On a robot's welding head, a 0.65 kg seam sensor has to look at the joint just ahead of the beam, and its lead must be adjustable by at least 25 mm across the beam. The sensor hangs from this part by two M4 screws, 26 mm apart and 109 mm to one side of the beam. The head's block offers four M4 threads in a flat face level with the sensor's mounting face: two rows, 27 and 51 mm back along the beam from the sensor's screws, each with threads 8 mm either side of the beam. Expect 3 g as the head swings. With the sensor at 109 mm, the nozzle's argon fitting points at its flank and ends 35 mm short of it; the fitting's 6 mm tube has to bend away in that gap. The sensor's cable needs somewhere to be tied. One per station, 60 a year.

Both mounting faces are level, so a flat plate will do, and it needs no bracket that could go out of square. I mill it from 6 mm 6061-T6, about 69 x 166 mm.

Two parallel slots, 4.5 mm wide, replace the four screw holes. Their end centres are 46 mm apart and each holds two screws 16 mm apart, so the plate slides 46 - 16 = 30 mm. Two slots also keep it from turning while it is set.

The argon tube decides where the slots lie. Bent to a radius of 15 mm, it needs 15 + 3 = 18 mm of the 35 mm before its fitting, so the sensor can come only 17 mm nearer the beam. If the screws stood at one end of the slots with the sensor at 109 mm, the plate would slide only that way, and those 17 mm are 8 mm less than the 25 mm asked for. So the slots' end centres lie 23 mm either side of the beam, and the plate ends 37 mm past it. From 109 mm the sensor then slides 15 mm each way, and the tube keeps at least 35 - 15 = 20 mm.

At 3 g the sensor pulls with 19 N, and when it is set farthest out, about 115 mm from the nearer screws. The 41 mm wide neck, less two slots, has 32 x 6² / 6 = 192 mm³, so the bending stress is only about 11 MPa. Stiffness, not strength, sets the thickness.

The plate widens to 69 mm at the sensor's end. Two 4.5 mm holes there take a tie for its cable.

The model, in CadQuery:

```python
"""Sensor plate. x runs along the beam toward the work, y across it, and the beam is at y = z = 0. The sensor's screws are at x = 158, on the -y side; both mounting faces are at z = 26."""

import cadquery as cq

CLEARANCE = {4: 4.5}

HEAD_HALF = 26
SENSOR_PLATE_T = 6
SENSOR_SLOT_X, SENSOR_SLOT_Y, TIE_HOLES = (107, 131), (-23, 23), [(x, -108) for x in (119, 139)]  # the slots set the sensor's lead on the beam, 15 each way
SENSOR_SCREWS = [(158, y) for y in (-122, -96)]

# x, y and corner radius
OUTLINE = [(99, -129, 4), (99, 37, 3), (140, 37, 3), (140, -72, 6), (168, -82, 3), (168, -129, 3)]

plate = (
    cq.Workplane("XY", origin=(0, 0, HEAD_HALF))
    .polyline([(x, y) for x, y, _ in OUTLINE])
    .close()
    .extrude(SENSOR_PLATE_T)
)
for x, y, corner in OUTLINE:
    plate = plate.edges(cq.selectors.NearestToPointSelector((x, y, HEAD_HALF + SENSOR_PLATE_T / 2))).fillet(corner)

diameter = CLEARANCE[4]
plate = (
    plate.faces(">Z")
    .workplane(origin=(0, 0, 0))
    .pushPoints([(x, sum(SENSOR_SLOT_Y) / 2) for x in SENSOR_SLOT_X])
    .slot2D(SENSOR_SLOT_Y[1] - SENSOR_SLOT_Y[0] + diameter, diameter, 90)
    .cutThruAll()
    .faces(">Z")
    .workplane(origin=(0, 0, 0))
    .pushPoints(TIE_HOLES + SENSOR_SCREWS)
    .hole(diameter)
)

result = plate
```
